This hidden carrier joins a table clock's dial, works, glass and bezel, and fixes them in the drum. Heights run forward from the dial's face.

- Dial: 133.4 mm across, 0.8 thick, with a 3.2 × 1.4 mm notch at twelve.
- Movement, from behind: M8 bush, 20 × 1 mm rubber washer. Dial, carrier and rubber: at most 3.0 mm.
- Glass: 138 mm across. Its underside is at 7.3 mm above a 2 × 2 mm foam ring of 136 mm mean diameter, to be squeezed 0.6 mm.
- Bezel flange: 142 mm bore, from 3.5 to 4.1 mm, with three notches out to 146.4 mm, each 18° long between the centres of its 2 mm round ends. It must lock by a short turn and be clamped on the drum's rim.
- Drum: 145.6 mm bore; rear flange at −65 mm, with three holes for 2.9 × 9.5 tapping screws on a 61 mm radius, one at twelve.

Any mould must open straight. 5,000 a year.

One ABS moulding can do all of this: a pan with a 1.8 mm wall, 1° of draft and no undercut that needs a slide.

The dial lies in the pan, located by a 3 mm key at twelve. Behind it, a 22 mm recess thins the floor to 1.2 mm, so the stack is 0.8 + 1.2 + 1.0 = 3.0 mm. The glass ledge is at 5.9 mm, which leaves the foam 1.4 mm.

Three lugs, 145.8 mm across, pass the bezel's notches and hook over its flange. A ramp leads the flange in. A rib behind each lug stops the turn and centres the pan in the drum with 0.1 mm to spare.

Three pillars reach back to within 0.5 mm of the rear flange. They are 12 mm across and cored from the front, so they don't sink the dial's seat. Each ends in a 6.5 mm boss with a 2.45 mm pilot hole. A 0.9 mm radius eases each pillar's root.

That gap makes the clamp on the bezel sure. The bezel's flange and the drum fill 4.1 + 65 = 69.1 mm between the lugs' undersides and the rear flange. If the bosses filled it too, a pillar 0.1 mm too long would stop on the rear flange and leave the bezel unclamped. The bosses therefore end at −64.5 mm, 68.6 mm behind the lugs' undersides, so that the screws pull the lugs down first. Through the 1 mm flange and the gap, the screws still reach 9.5 − 1 − 0.5 = 8 mm into the bosses.

The part in OpenSCAD (millimetres):

```openscad
// Mounting plate. Its rim centres the bezel's flange, and its lugs clamp that on the drum as the screws draw the pillars back.

$fn = 96;
RIM_FN = 240;  // facets of the large radii
eps = 0.01;

STEP_D = 146;
WINDOW_D = 131;
SKIRT_Z = 3.5;
CREST_Z = 12.4;
FACE_SLOPE = 15;
BEZEL_T = 0.6;
DRUM_D = 147.6;
DRUM_BACK = -66;
DRUM_T = 1;
CASE_SCREWS = 3;
CASE_SCREW_R = 61;
// convex glass
GLASS_D = 138;
GLASS_T = 2;
GLASS_SPHERE = 220;
GLASS_ROOM = 0.5;
// foam tape that presses the glass into the bezel
GASKET_W = 2;
GASKET_T = 2;
GASKET_SQUEEZE = 0.6;
DRAFT = 1;
PLAY = 0.2;
// its wall, bore and rim, and the lip round the glass
PLATE_T = 1.8;
PAN_D = 134;
RIM_D = 141.4;
LIP_H = 4;
// recess for the rubber washer
SEAT_D = 22;
SEAT_DEEP = 0.6;
// key for the dial's notch at twelve
KEY_W = 3;
KEY_L = 1.5;
// bayonet lugs
LUGS = 3;
LUG_D = 145.8;
LUG_ARC = 18;
LUG_T = 2;
LUG_RAMP = 1;
// a rib behind each lug stops the bezel's turn and centres the plate in the drum
RIB_L = 5;
RIB_T = 1.5;
RIB_ARC = 2;
// hollow pillars that end in bosses for 2.9 tapping screws
PILLAR_D = 12;
BOSS_D = 6.5;
BOSS_L = 9;
PILOT_D = 2.45;
BOSS_GAP = 0.5;  // the bosses end this far short of the drum's rear flange, so that the screws clamp the bezel first
DIAL_T = 0.8;
DIAL_HOLE = 8.3;  // for the movement's M8 x 0.75 bush
WINDOW_Z = CREST_Z - (STEP_D - BEZEL_T - WINDOW_D) / 2 * tan(FACE_SLOPE);  // middle of the bezel's sheet at the window
BEARING_R = (WINDOW_D + BEZEL_T * tan(FACE_SLOPE)) / 2;  // where the glass bears on the window's edge
GLASS_CENTRE = WINDOW_Z - BEZEL_T / 2 - sqrt(pow(GLASS_SPHERE, 2) - pow(BEARING_R, 2));
LEDGE_Z = GLASS_CENTRE + sqrt(pow(GLASS_SPHERE - GLASS_T, 2) - pow((PAN_D + GASKET_W) / 2, 2)) - GASKET_T + GASKET_SQUEEZE;
LUG_Z = SKIRT_Z + BEZEL_T;
FLOOR_Z = -DIAL_T - PLATE_T;
BOSS_Z = DRUM_BACK + DRUM_T + BOSS_GAP;
LEAN = tan(DRAFT);

// Corners of a round side that narrows by the draft.
function taper(d, start, end) = [[d / 2, start], [d / 2 - abs(end - start) * LEAN, end]];

function reversed(points) = [for (i = [len(points) - 1 : -1 : 0]) points[i]];

module at_pillars() {
    for (i = [0 : CASE_SCREWS - 1])
        rotate([0, 0, 90 + i * 360 / CASE_SCREWS])
            translate([CASE_SCREW_R, 0, 0])
                children();
}

module rib_section() {
    translate([(DRUM_D - PLAY) / 2 - DRUM_T - RIB_L, -RIB_T])
        square([RIB_L, RIB_T]);
}

// It runs anticlockwise from its rib to the ramp under which the bezel's flange enters.
module bayonet_lug() {
    inner = RIM_D / 2 - GLASS_ROOM;
    outer = LUG_D / 2;
    rotate([0, 0, -RIB_ARC])
        difference() {
            rotate_extrude(angle = LUG_ARC, $fn = RIM_FN)
                translate([inner, LUG_Z])
                    square([outer - inner, LUG_T]);
            rotate([0, 0, LUG_ARC])
                translate([inner - 1, 0, LUG_Z])
                    rotate([90, 0, 90])
                        linear_extrude(outer - inner + 2)
                            polygon([[-LUG_RAMP - eps, -eps], [eps, -eps], [eps, LUG_RAMP + eps]]);
        }
    // rib
    hull() {
        translate([0, 0, LUG_Z])
            linear_extrude(eps)
                rib_section();
        translate([0, 0, FLOOR_Z])
            linear_extrude(eps)
                offset(delta = -(LUG_Z - FLOOR_Z) * LEAN)
                    rib_section();
    }
}

module pillar() {
    step = BOSS_Z + BOSS_L;
    root = PLATE_T / 2;  // fillet under the floor
    root_r = PILLAR_D / 2 + root / cos(DRAFT) - root * LEAN;
    steps = 8;
    rotate_extrude()
        polygon([
            [0, FLOOR_Z + eps],
            [root_r, FLOOR_Z + eps],
            for (i = [0 : steps])
                let (a = 90 + i * (90 - DRAFT) / steps)
                    [root_r + root * cos(a), FLOOR_Z - root + root * sin(a)],
            taper(PILLAR_D, FLOOR_Z, step)[1],
            each taper(BOSS_D, step, BOSS_Z),
            [0, BOSS_Z]
        ]);
}

// The hollow of a pillar and the pilot hole in its boss.
module pillar_core() {
    floor_z = BOSS_Z + BOSS_L + PLATE_T;
    core_d = PILLAR_D - 2 * PLATE_T;
    rotate_extrude()
        polygon([
            [0, -DIAL_T + eps],
            [core_d / 2, -DIAL_T + eps],
            each taper(core_d, -DIAL_T, floor_z),
            each reversed(taper(PILOT_D, BOSS_Z, floor_z)),
            [PILOT_D / 2, BOSS_Z - eps],
            [0, BOSS_Z - eps]
        ]);
}

module pan() {
    lip = GLASS_D / 2 + GLASS_ROOM;
    rim = RIM_D / 2;
    top = LEDGE_Z + LIP_H;
    under = SKIRT_Z - PLAY;
    rotate_extrude($fn = RIM_FN)
        polygon([
            [0, -DIAL_T],
            each reversed(taper(PAN_D, LEDGE_Z, -DIAL_T)),
            [lip, LEDGE_Z],
            [lip + LIP_H * LEAN, top],
            [rim - LIP_H * LEAN, top],
            [rim, LUG_Z + LUG_T],
            [rim, under],
            each taper(PAN_D + 2 * PLATE_T, under, FLOOR_Z),
            [0, FLOOR_Z]
        ]);
}

// key for the dial
module key() {
    translate([-KEY_W / 2, PAN_D / 2 - KEY_L, -DIAL_T - eps])
        cube([KEY_W, 2 * KEY_L, 2 * DIAL_T + eps]);
}

module plate() {
    difference() {
        union() {
            pan();
            for (i = [0 : LUGS - 1])
                rotate([0, 0, i * 360 / LUGS])
                    bayonet_lug();
            key();
            at_pillars() pillar();
        }
        at_pillars() pillar_core();
        translate([0, 0, FLOOR_Z - eps])
            cylinder(d = DIAL_HOLE, h = PLATE_T + 2 * eps);
        translate([0, 0, FLOOR_Z - eps])
            cylinder(d = SEAT_D, h = SEAT_DEEP + eps);
    }
}

plate();
```
